- Job: grips a router's spindle motor and lets it be changed or reset in height with a hex key.
- Datum: the spindle's axis; y points away from the mount, in mm.
- Spindle: smooth round steel body, 65 across and 158 long, 2.5 kg. Attachments add 1.5 kg.
- Mount: flat plate at y = -40, with holes for M6 screws at x = ±36 in two rows 20 apart. Halfway between the rows are slip holes for 5 mm dowels, also at x = ±36.
- An earth wire with an M4 ring lug must connect here.
- Load: 50 N in any direction at the cutter, 85 below the middle of the mount's holes; spindle torque up to 0.48 N m.
- Chips, dust and vibration. 50 a year.

The body must be held all round without being dented, so this is a split ring, milled from 6061-T6 and 38.1 high. The 65 mm bore is cut first and the 2 mm slit last, so the ring is still whole while it is bored.

Two M6 screws close the ears. One ear has clearance holes and the other has threads, so no nut is needed.

The wall behind the bore is only 7.5 thick. The mounting threads are therefore at x = ±36, in the solid corners, where they can be 12 deep. Dowels pressed in between them keep the spindle upright.

At the cutter, 50 N makes 50 x 85 = 4.3 N m on the mount. Over rows 20 apart that is about 210 N, shared by two screws.

An M4 thread in the top takes the earth lug, 6 mm clear of the bore.

The model, in build123d:

```python
"""Spindle clamp."""

from build123d import *

LEAD_IN = 0.4
PITCH = {3: 0.5, 4: 0.7, 5: 0.8, 6: 1, 8: 1.25, 10: 1.5, 12: 1}
TAP_DRILL = {3: 2.5, 4: 3.3, 5: 4.2, 6: 5, 8: 6.8, 10: 8.5, 12: 11}
CLEAR = {3: 3.4, 4: 4.5, 5: 5.5, 6: 6.6, 8: 9, 12: 12.5}
PIN_SEAT = 9
PIN_DRILL = 4.8
PIN_HOLE = 4.97
CAP_THREAD = 7.5
SPINDLE_D = 65
CLAMP_W, CLAMP_H, CLAMP_BACK, CLAMP_BOLTS = 88, 38.1, 40, (72, 20, 2, 2)
EAR_W, EAR_END, EAR_BOLT, SLIT = 30, 59, 50, 2
CLAMP_EARTH_AT = (38, -15)
X, Y, Z = Vector(1, 0, 0), Vector(0, 1, 0), Vector(0, 0, 1)
SIDES = (-1, 1)
ON_BASE = (Align.CENTER, Align.CENTER, Align.MIN)
CUT = Mode.SUBTRACT


def at(x=0, y=0, z=0, up=Z, along=None):
    """A place whose z axis is up and whose x axis is along."""
    return Plane((x, y, z), x_dir=along or (Y if abs(up.X) > 0.9 else X), z_dir=up).location


def grid(dx, dy, nx, ny):
    return [((i - (nx - 1) / 2) * dx, (j - (ny - 1) / 2) * dy) for i in range(nx) for j in range(ny)]


def slab(x0, x1, y0, y1, z0, z1, mode=Mode.ADD):
    with Locations(((x0 + x1) / 2, (y0 + y1) / 2, (z0 + z1) / 2)):
        Box(abs(x1 - x0), abs(y1 - y0), abs(z1 - z0), mode=mode)


def drilled(d, places, depth=None):
    with Locations(*places):
        Hole(d / 2, depth)


def tapped(m, places, depth=None):
    """A thread at its major diameter; a blind one is drilled two pitches deeper."""
    drilled(m, places, depth)
    if depth:
        drilled(TAP_DRILL[m], places, depth + 2 * PITCH[m])


def bored(d, places, depth=None):
    """A seat with a lead-in chamfer."""
    drilled(d, places, depth)
    with Locations(*[place * Pos(0, 0, -LEAD_IN) for place in places]):
        Cone(d / 2, d / 2 + LEAD_IN, LEAD_IN, align=ON_BASE, mode=CUT)


def pin_seats(places, d=PIN_HOLE, depth=PIN_SEAT, past=2):
    """Blind holes, drilled so far past the reamer."""
    drilled(d, places, depth)
    drilled(PIN_DRILL, places, depth + past)


CLAMP_PINS = [at(side * CLAMP_BOLTS[0] / 2, -CLAMP_BACK, CLAMP_H / 2, -Y) for side in SIDES]
EAR_ZS = [CLAMP_H / 2 + side * CLAMP_BOLTS[1] / 2 for side in SIDES]
slit = True

half = [(CLAMP_W / 2, -CLAMP_BACK), (CLAMP_W / 2, 18), (EAR_W / 2, 39), (EAR_W / 2, EAR_END)]
with BuildPart() as clamp:
    with BuildSketch() as outline:
        Polygon(*half, *[(-x, y) for x, y in reversed(half)], align=None)
        fillet(outline.vertices().filter_by_position(Axis.Y, 0, EAR_BOLT), 9)
    extrude(amount=CLAMP_H)
    bored(SPINDLE_D, [at(z=CLAMP_H)])
    if slit:
        slab(-SLIT / 2, SLIT / 2, 0, EAR_END, 0, CLAMP_H, CUT)
    tapped(6, [at(x, -CLAMP_BACK, CLAMP_H / 2 + z, -Y) for x, z in grid(*CLAMP_BOLTS)], 12)
    pin_seats(CLAMP_PINS)
    tapped(4, [at(*CLAMP_EARTH_AT, CLAMP_H)], CAP_THREAD)
    ears = [at(EAR_W / 2, EAR_BOLT, z, X) for z in EAR_ZS]
    tapped(6, ears)
    drilled(CLEAR[6], ears, EAR_W / 2)

result = clamp.part
```
